A small brass telescope stands on three folding legs, and this note covers one of them. Points are (radius from the column axis, height above the desk) in mm, with the stand open.

- Hip: pivot at (15, 79.5) on a 2.8 mm shoulder screw, in a hub fork 2.7 mm wide. The fork's cheeks reach radius 18.5.
- Knee: a link 2.5 mm thick and 6.5 mm wide with round ends, 41.5 mm between pivots, runs from (16, 28.5) to the knee at (57.5, 27).
- Knee screw: M2.5 x 0.35, 6 mm long, with a 90° head whose cone runs out to 4.7 mm at the face.

To fold, the hub drops 24.6 mm and the link swings from 2° to 75° below level. The link should then rest against the leg as the stop.

The foot carries 25 N. Feet must lie within a 210 mm circle open and 110 mm folded. Indoor use, polished appearance, 900 legs a year.

Everything happens in one plane, so the leg is a flat profile cut from 6 mm C260 brass sheet. The S curve then needs no forming tool. The toe is flat underneath and reaches radius 95, a 190 mm circle; folded, the legs fit within about 98 mm.

At the hip I mill both faces down to a 2.64 mm tongue, which leaves 0.06 mm of side play in the fork. The full thickness starts beyond radius 20, clear of the cheeks. The 2.85 mm hole runs on the 2.8 mm shoulder.

A milled slot 2.7 mm wide takes the link at the knee and leaves two 1.65 mm cheeks. One is countersunk. The other is tapped, with nearly five pitches of the fine thread. The slot's floor lies 3.45 mm from the pivot, 0.2 mm beyond the link's half width, and is angled so that the folded link lies along it.

The part in OpenSCAD (millimetres):

```openscad
// Leg.

$fn = 96;
eps = 0.01;

PLAY = 0.06;  // running fits, off the shaft
FORK_R = 3.5;
FORK_GAP = 2.7;
PIVOT_HOLE = 2.85;
SCREW_D = 2.5;
SCREW_HOLE = 2.55;
SUNK_HEAD = 4.7;
LEG_T = 6;
HIP_T = FORK_GAP - PLAY;
LINK_W = 6.5;
LINK_L = 41.5;
HIP = [15, 79.5];
LINK_PIVOT = [16, 28.5];
LINK_OPEN = 2;  // degrees below level
LINK_FOLDED = 75;
SHOULDER = [[20.5, 71], [22.5, 83]];
LEG_OUTLINE = [
    SHOULDER[1], [50.5, 76, 42], [64.5, 16, 36], [92, 10, 1], [95, 0, 0.5], [89, 0, 0.5], [86.5, 6, 0.5],
    [56, 13, 38], [44, 62.5, 36], [each SHOULDER[0], 4]
];
KNEE_SLOT_BACK = 3;
KNEE_SLOT_L = 20;
KNEE_FLOOR = LINK_W / 2 + 0.2;

function knee(droop) = LINK_PIVOT + LINK_L * [cos(droop), -sin(droop)];

KNEE = knee(LINK_OPEN);
KNEE_FOLDED = knee(LINK_FOLDED);
THIGH = norm(KNEE - HIP);
THIGH_OPEN = acos((KNEE.x - HIP.x) / THIGH);
THIGH_FOLDED = acos((KNEE_FOLDED.x - HIP.x) / THIGH);
LEG_SWING = THIGH_FOLDED - THIGH_OPEN;
KNEE_SLOT_ANGLE = round(181 - LINK_FOLDED + LEG_SWING);

function xy(p) = [p.x, p.y];
function unit(v) = v / norm(v);

// The arc that rounds corner p between its neighbours a and b; large radii get more facets.
function fillet(a, p, b, radius) =
    let (
        u = unit(a - p),
        v = unit(b - p),
        half = acos(u * v) / 2,
        inward = unit(u + v),
        centre = p + inward * radius / sin(half),
        middle = atan2(-inward.y, -inward.x),
        turn = -sign(cross(u, v)) * (180 - 2 * half),
        steps = ceil(abs(turn) / 360 * max($fn, 10 * radius))
    )
    [for (i = [0 : steps])
        let (angle = middle + turn * (i / steps - 0.5))
        centre + radius * [cos(angle), sin(angle)]];

// A face through corners [x, y], or [x, y, radius] where a corner is rounded.
module outline(points) {
    n = len(points);
    polygon([
        for (i = [0 : n - 1])
            let (p = points[i])
            each len(p) == 3
                ? fillet(xy(points[(i + n - 1) % n]), xy(p), xy(points[(i + 1) % n]), p[2])
                : [p]
    ]);
}

module leg_blank() {
    linear_extrude(LEG_T, center = true)
        outline(LEG_OUTLINE);

    // hip tongue, thinned to run in the fork
    linear_extrude(HIP_T, center = true)
        translate(HIP) {
            circle(FORK_R);
            translate([0, -FORK_R])
                square([SHOULDER[1].x - HIP.x, 2 * FORK_R]);
        }
}

module knee_slot() {
    translate(KNEE)
        rotate(KNEE_SLOT_ANGLE)
            hull()
                for (x = [-KNEE_SLOT_BACK, KNEE_SLOT_L - KNEE_SLOT_BACK])
                    translate([x, -KNEE_FLOOR, 0])
                        rotate([-90, 0, 0])
                            cylinder(d = FORK_GAP, h = KNEE_SLOT_L);
}

module knee_screw() {
    translate(KNEE) {
        cylinder(d = SCREW_D, h = LEG_T + 2 * eps, center = true);
        cylinder(d = SCREW_HOLE, h = LEG_T / 2 + eps);
        // 90 degree countersink
        translate([0, 0, LEG_T / 2 - SUNK_HEAD / 2])
            cylinder(r1 = 0, r2 = SUNK_HEAD / 2 + eps, h = SUNK_HEAD / 2 + eps);
    }
}

module leg() {
    difference() {
        leg_blank();
        knee_slot();
        translate(HIP)
            cylinder(d = PIVOT_HOLE, h = LEG_T, center = true);
        knee_screw();
    }
}

leg();
```
